The rear panel must come off for service with every pipe still connected. Places are (y, z): y to the machine's right of the centreline, z above the stand.

- Side walls at y ±193; another panel, 10 mm further in, starts at z 642.
- M4 threads behind: (−174, 23), (175, 111), (±140, 542).
- A drain plate, in the same plane, fills the lower right: from y −125 to the wall up to z 93, and from y −125 to −81 up to z 167. Its corners along the seam are rounded by 8.
- The drain box hangs on the outside of that plate. Its loose lid has an open pipe stub, which stands 16 mm behind this panel at y 3, up to z 171.
- The inlets' steel face fills y 148 to 192, z 192 to 284, its inner corners rounded by 20.
- Cords leave at (−140, 332). Their plug is 44 × 34 mm, corner radius 6.
- A polypropylene vent socket, 50 × 57 mm with a 42 mm bore, sits at (−156, 474).
- A flush cover, 160 × 168 × 3 mm, at (−12, 267) gives access to a hand valve. Its M4 screws are 76.5 mm above and below centre.
- Spare 20 mm port: (144, 186).

Splashes; 200 a year.

Whatever carries a pipe has to stay behind when this panel leaves, so its outline does most of the work. I rout it from 10 mm polypropylene plate, 385 × 642 mm, all from the outer face.

The lower right is cut away round the drain plate with a 0.5 mm gap. The notch for the inlets is open to the panel's edge and clears their steel face by 1.5 mm. Once the drain box's lid is lifted off with its stub, four countersunk screws free the panel.

Only cords pass through it. Their hole is 56 mm, because the plug measures √(32² + 22²) + 12 = 51 mm across its rounded corners and must go through.

The hand valve's opening is 130 × 138 mm. A seat 3 mm deep makes the cover flush and leaves 7 mm of plate for M4 inserts 6 mm long.

A recess, also 3 mm deep, locates the vent socket for welding over its 42 mm hole. The spare port is a plain 20 mm hole.

The model, in OpenSCAD:

```openscad
// Rear panel. It carries no pipe and no clip: with the drain box's lid off and its four screws out it swings aside on the cords.
// Drawn as seen from behind: x runs to the machine's left, y up from the stand's top, and the outer face is z = REAR_T.
// The places (y, z) below have y to the machine's right and z above the floor, where the stand's top is STAND_TOP.

$fn = 96;
eps = 0.01;

SUNK_HEAD_D = 9;
INSERT_D = 5;
CLEAR = 4.5;
WIDTH = 410;
HALF = WIDTH / 2;
WALL = 12;
INNER = HALF - WALL;
SEAM = 0.5;
STAND_TOP = 785;
DADO = 3;
DADO_PLAY = 0.2;
TRAY_SIDE_T = 20;
TRAY_FLOOR_T = 15;
TRAY_INNER = HALF - TRAY_SIDE_T;
TRAY_FLOOR_Z = STAND_TOP + TRAY_FLOOR_T;
REAR_SILL = [20, 16];
REAR_T = 10;
REAR_TOP = 1427;
SHELF_TOPS = [1333, REAR_TOP];
SHELF_SCREW_Y = 140;
SILL_SCREW_Y = 174;
SILL_SCREW_Z = TRAY_FLOOR_Z + REAR_SILL[1] / 2;
SILL_POST = [20, 20, 90];
POST_SCREW_Z = 896;
SILL_POST_Y = TRAY_INNER - SILL_POST[1] / 2;
REAR_SCREWS = [
    [-SILL_SCREW_Y, SILL_SCREW_Z],
    [SILL_POST_Y, POST_SCREW_Z],
    for (s = [-1, 1]) [s * SHELF_SCREW_Y, SHELF_TOPS[0] - WALL / 2]
];
SOCKET_AT = [-156, 1259];
SOCKET = [50, 57];
SOCKET_D = 42;
SOCKET_CORNER_R = 2;
CABLE_HOLE_AT = [-140, 1117];
CABLE_HOLE_D = 56;
COVER_AT = [-12, 1052];
COVER = [160, 168];
COVER_T = 3;
COVER_LAP = 15;
COVER_SCREWS = [for (s = [-1, 1]) [0, s * (COVER[1] - COVER_LAP) / 2]];
GAS_INLET_AT = [168, 1045];
WATER_INLET_AT = [168, 1001];
SPARE_AT = [144, 971];
SPARE_D = 20;
INLET_AT = [GAS_INLET_AT[0], (GAS_INLET_AT[1] + WATER_INLET_AT[1]) / 2];
INLET_FACE = [40, 92];
INLET_GAP = 1.5;
BOX_Z = [694, 868];
LID_T = 10;
VENT_AT = [-18.5, -103];
VENT_TOP = 930;
DRAIN_PLATE_TOP = BOX_Z[1] + LID_T;
RISER_TAB = 22;
DRAIN_PLATE_SEAM = [
    [WIDTH, DRAIN_PLATE_TOP],
    [VENT_AT[1] + RISER_TAB, DRAIN_PLATE_TOP],
    [VENT_AT[1] + RISER_TAB, VENT_TOP + RISER_TAB],
    [VENT_AT[1] - RISER_TAB, VENT_TOP + RISER_TAB],
    [VENT_AT[1] - RISER_TAB, BOX_Z[0]],
    [WIDTH, BOX_Z[0]]
];
SEAM_R = 8;

// A place (y, z) in the coordinates of a panel that faces the rear and stands on base.
function on_rear(place, base = STAND_TOP) = [-place[0], place[1] - base];

REAR_HOLES = [[SOCKET_AT, SOCKET_D], [CABLE_HOLE_AT, CABLE_HOLE_D], [SPARE_AT, SPARE_D]];

// A hole through the panel.
module drill(d) {
    translate([0, 0, -eps])
        cylinder(d = d, h = REAR_T + 2 * eps);
}

// A pocket with round corners, sunk into the outer face.
module pad(size, radius, depth) {
    translate([0, 0, REAR_T - depth])
        linear_extrude(depth + eps)
            offset(r = radius)
                square([size[0] - 2 * radius, size[1] - 2 * radius], center = true);
}

module countersunk_hole() {
    drill(CLEAR);
    translate([0, 0, REAR_T - SUNK_HEAD_D / 2])
        cylinder(r1 = 0, r2 = SUNK_HEAD_D / 2 + eps, h = SUNK_HEAD_D / 2 + eps);
}

// An opening through the panel, with a flush cover's seat and the holes for its inserts.
module hatch(size, thickness, screws) {
    pad([for (side = size) side - 2 * COVER_LAP], 8, REAR_T + eps);
    pad([for (side = size) side + 2 * SEAM], 8 + SEAM, thickness);
    for (at = screws)
        translate(at) drill(INSERT_D);
}

// All that lies on the drain plate's side of its seam.
module drain_plate_room(gap = 0) {
    offset(r = SEAM_R + gap)
        offset(r = -2 * SEAM_R)
            offset(delta = SEAM_R)
                polygon([for (point = DRAIN_PLATE_SEAM) on_rear(point)]);
}

wide = INLET_FACE[0] + 2 * INLET_GAP;
high = INLET_FACE[1] + 2 * INLET_GAP;

difference() {
    translate([-(INNER - SEAM), 0, 0])
        cube([2 * (INNER - SEAM), REAR_TOP - STAND_TOP, REAR_T]);

    translate([0, 0, -eps])
        linear_extrude(REAR_T + 2 * eps)
            drain_plate_room(SEAM);

    translate(on_rear([INLET_AT[0] + wide / 2, INLET_AT[1]]))
        pad([2 * wide, high], wide / 2, REAR_T + eps);

    for (p = REAR_SCREWS)
        translate(on_rear(p)) countersunk_hole();

    for (hole = REAR_HOLES)
        translate(on_rear(hole[0])) drill(hole[1]);

    translate(on_rear(COVER_AT))
        hatch(COVER, COVER_T, COVER_SCREWS);

    translate(on_rear(SOCKET_AT))
        pad([for (side = SOCKET) side + DADO_PLAY], SOCKET_CORNER_R, DADO);
}
```
